Below the drop front of a rustic cabinet bed runs one wide drawer, and this is its visible front, 1,000 a year. It closes an opening 1,418 mm wide. Hinge barrels hang down to 273 mm above the ground, and carpets call for about 10 mm of clearance below. The drawer's box stands behind it, its wall 15 mm thick, with six countersunk holes for 4 × 30 mm wood screws, 121.5 and 201.5 mm above the ground, at the middle and 450 mm either side. Two bow handles, their feet 2 mm thick, with 4.8 × 19 mm pan-head screws 110 mm apart, are centred 312 mm from the middle, 141.5 mm up. A pull of up to 150 N draws out the drawer and everything coupled to it. The face should look like three level planks, and indoor humidity swings with the seasons.

A wide solid front swells in height, so the gaps above and below matter more than strength. I make it 1,410 × 257 × 22 mm in edge-glued acacia, with the grain along its length. That leaves 4 mm at each end, 3 mm under the hinge barrels and 13 mm above the ground. The rows of box screws are 80 mm apart, so the panel can move above and below them.

Two V-grooves, 2 mm deep and 61 mm either side of the middle, draw the three planks. The upper screw row falls almost behind one of them, so the pilots from the back are only 16 mm deep and leave 4 mm of wood under the groove.

Handle pilots are 3.4 mm wide and 18 mm deep from the face. The front edges are eased against knocks.

The model, in FreeCAD:

```python
"""Drawer front. Edge-glued panel.

The origin is the middle of its back, 141.5 mm above the ground; y points up, and the face looks toward +z.
"""

import FreeCAD as App
import Part
from FreeCAD import Vector

EASE, VEE = 1.5, 2  # chamfer round a show face; depth of a 90 degree plank line
PILOT = 2.8
PAN_L = 19
PAN_PILOT = 3.4
PULL_HOLES = 110
DRAWER_PULL_X = 312
DRAWER_W = 1410
DRAWER_H = 257
DRAWER_T = 22
DRAWER_LINE = 61
DRAWER_SCREWS = [(x, z) for x in (-450, 0, 450) for z in (-20, 60)]
SIDES = (-1, 1)


def drill(points, z, d, depth):
    """Holes to cut from the level z: upwards, or downwards if depth is negative."""
    return [
        Part.makeCylinder(d / 2, abs(depth), Vector(x, y, z), Vector(0, 0, depth))
        for x, y in points
    ]


def board(width, height, thick):
    """A board on z = 0, eased round its upper face."""
    box = Part.makeBox(width, height, thick, Vector(-width / 2, -height / 2, 0))
    top_edges = [e for e in box.Edges if all(v.Z > thick - 0.001 for v in e.Vertexes)]
    return box.makeChamfer(EASE, top_edges)


def plank_line(offset, z):
    """A V-groove along x across the face at z, at this distance above the origin."""
    profile = Part.makePolygon([
        Vector(-DRAWER_W, offset - VEE, z),
        Vector(-DRAWER_W, offset, z - VEE),
        Vector(-DRAWER_W, offset + VEE, z),
        Vector(-DRAWER_W, offset - VEE, z),
    ])
    return Part.Face(profile).extrude(Vector(2 * DRAWER_W, 0, 0))


DRAWER_LINES = [-DRAWER_LINE, DRAWER_LINE]

front = board(DRAWER_W, DRAWER_H, DRAWER_T)
for offset in DRAWER_LINES:
    front = front.cut(plank_line(offset, DRAWER_T))

pull_points = [(s * DRAWER_PULL_X + t * PULL_HOLES / 2, 0) for s in SIDES for t in SIDES]
front = front.cut(drill(pull_points, DRAWER_T, PAN_PILOT, -(PAN_L - 1)))
front = front.cut(drill(DRAWER_SCREWS, 0, PILOT, 16))

result = front
Part.show(result)
```
